If the robot backs against a wall, its rear safety edge must touch first, not the emergency stop button. So the button has to sit deeper than the console it belongs to. Design the cup that sinks it.

Zero is the outer face of the console, a 3 mm aluminium panel, nearly upright. The tail's skin lies 12.35 further out, and the button may stand no more than 2 beyond that. A palm still needs at least 12 of it proud of the console.

The button wants a 22.3 hole and a wall of about 3, with a nut behind. Its red head is 40 across, and its top is 39 above the wall it stands on. Stay within 47 of its axis, since the screen is next door. The hole in the console is cut to suit you. It must be yellow, take a hard slap, and not hold rain. Twenty a year.

Two limits fix the depth. The head's top may lie between 12 and 14.35 above the console, and with a 39 mm button that means a floor 24.65 to 27 down. I take 25, so the top stands 14 proud and 1.65 beyond the skin.

The cup is a cone, 60 across at the floor and 72 at the mouth. That leaves about 16 mm round the head for fingers. On a nearly upright panel its lower side falls outward by some 10 degrees, so rain runs out.

A flange 88 across and 2 thick lies on the console's face. It hides the edge of the hole, gives the glue a land, and passes a slap into the panel instead of into the bond. At 44 from the axis it stays clear of the screen.

The floor is 3 mm, which suits the button's nut, and the cone's wall is 3.4 to 4 mm. It is sintered in PA12, tough enough for slaps, and the yellow paint also seals the slightly porous surface.

The part in OpenSCAD (millimetres):

```openscad
// Stop well. It sinks the mushroom to within 2 of the tail's skin, 27 behind the safety edge's face, and still 14 proud of the console for a palm.

$fn = 180;

PANEL_T = 3;
BUTTON_HOLE = 22.3;
STOP_WELL = [72, 60];  // across its mouth and its floor
STOP_WELL_DEPTH = 25;
STOP_WELL_FLANGE = [88, 2];

// The section of a turned piece, from [diameter, z] pairs.
module half_section(points) {
    polygon([for (p = points) [p[0] / 2, p[1]]]);
}

module well() {
    mouth = STOP_WELL[0];
    floor_d = STOP_WELL[1];
    depth = STOP_WELL_DEPTH;
    flange = STOP_WELL_FLANGE[0];
    t = STOP_WELL_FLANGE[1];

    rotate_extrude()
        half_section([
            [BUTTON_HOLE, -depth],
            [floor_d, -depth],
            [mouth, t],
            [flange - 2, t],
            [flange, t - 1],
            [flange, 0],
            [mouth + 2 * PANEL_T, 0],
            [mouth + 2 * PANEL_T, -PANEL_T],
            [floor_d + 2 * PANEL_T, -depth - PANEL_T],
            [BUTTON_HOLE, -depth - PANEL_T],
        ]);
}

well();
```
